A toy car rolls on two of these, so we need 60,000 a year. Each turns freely in 2.4 mm holes through two pine rails, and carries a plastic wheel at either end that turns with it.

Measured from the car's centre plane, the rails' outer faces lie at ±30 mm. Each wheel has a blind bore 6.7 mm deep from the face of its hub: 2.05 mm wide at first, then 1.92 mm over the last 2.2 mm, which is the part that grips. Between hubs and rails we want 1 to 2 mm of side play in all, set without measuring.

A child pushes the wheels on by hand. At worst, someone leans on the car and one wheel takes 52 N, acting 6.6 mm outside the rail. It is handled a lot, indoors.

Letting the rod bottom in both wheels sets the play by its length alone: 60 + 2 x 6.7 = 73.4 mm would leave none, so 75 mm leaves 1.6 mm.

A diameter of 2 mm turns with 0.4 mm of clearance in the rails, slides through the wheel's guide and is 0.08 mm tight in its grip. The ends stay plain, with no knurl or flat. A 0.3 mm chamfer at each end leads the rod into holes and bores.

The load asks for strong wire: 52 x 6.6 = 340 N mm on a 2 mm section is about 440 MPa. That is not far below the yield of drawn C45, so a hard lean may leave a slight bend; this needs a test. Thicker wire would not enter the given bores.

A header cuts the wire and points it in one pass, which suits 60,000 a year. Tumbling takes off burrs, and nickel plating keeps off rust from hands.

The part in CadQuery (millimetres):

```python
"""Axle."""

import cadquery as cq

AXLE_D, AXLE_L, AXLE_CHAMFER = 2, 75, 0.3

axle = (
    cq.Workplane("XY")
    .circle(AXLE_D / 2)
    .extrude(AXLE_L / 2, both=True)
    .faces("<Z or >Z")
    .edges()
    .chamfer(AXLE_CHAMFER)
)

result = axle
```
